Where a 7 mm round lead leaves a motor's wall, water must stay out and the lead must not slip or kink. Design the piece between lead, wall and clamp. Z = 0 is the wall's outer face, plus outward.

The wall is 2.2 mm thick. Its hole is 9 mm outside and narrows to 8.7 inside. The clamp is screwed down flat on the wall. Underneath it has a round pocket, 13 mm wide and 1.9 mm deep; from there a bore narrows from 10.1 mm to 9.3 at its outer end, Z = 7. The piece may reach Z = 20.

The lead moves with a robot arm, gets hosed down (IP67) and sees some oil. 20,000 a year.

One screwed-down clamp has to seal two paths, round the lead and under the bush, so I let it squeeze the rubber in two directions.

A flange of 12 mm, 2.4 mm thick, lies in the pocket of 1.9. It is pressed by 0.5 mm, about a fifth, and seals on the wall. Above it a tapered nose starts at 10.4 mm and ends at 8.8. It is about 0.2 mm larger in radius than the clamp's bore, so tightening wedges it onto the jacket. The bore is 6.8 mm and already grips the 7 mm lead before that.

A neck 2 mm long centres the bush in the wall's hole. The nose goes on to Z = 14, 7 mm past the clamp, so the lead bends over rubber and not over a metal edge.

NBR stands oil and water. The bush is pressed in a shut mould parted at the flange, with a core for the bore.

CAD program (build123d, mm):

```python
"""Power lead bush."""

from build123d import *

POWER_LEAD_D = 7
OUTLET_HOLE_D = 9
BUSH_FLANGE_D = 12
BUSH_FLANGE_T = 2.4
BUSH_NECK_L = 2
BUSH_NOSE_D = 10.4
BUSH_L = 14
BUSH_GRIP = 0.2


def outline(corners, plane=Plane.XY):
    """A face through corners (x, y) or (x, y, radius)."""
    with BuildSketch(plane) as s:
        Polygon(*[c[:2] for c in corners], align=None)
        for x, y, radius in (c for c in corners if len(c) == 3):
            fillet(s.vertices().sort_by_distance((x, y, 0))[0], radius)
    face = s.sketch.face()
    return face if face.normal_at().dot(plane.z_dir) > 0 else -face


def section(corners):
    """A half section of corners (r, z), to be revolved."""
    return outline(corners, Plane.XZ)


lead_d = POWER_LEAD_D

bore, neck = (lead_d - BUSH_GRIP) / 2, OUTLET_HOLE_D / 2
with BuildPart() as p:
    revolve(section([(bore, -BUSH_NECK_L), (neck - 0.2, -BUSH_NECK_L), (neck, 0), (BUSH_FLANGE_D / 2, 0), (BUSH_FLANGE_D / 2, BUSH_FLANGE_T),
                     (BUSH_NOSE_D / 2, BUSH_FLANGE_T), (neck - 0.1, BUSH_L, 0.4), (bore, BUSH_L)]), Axis.Z)

result = p.part
```
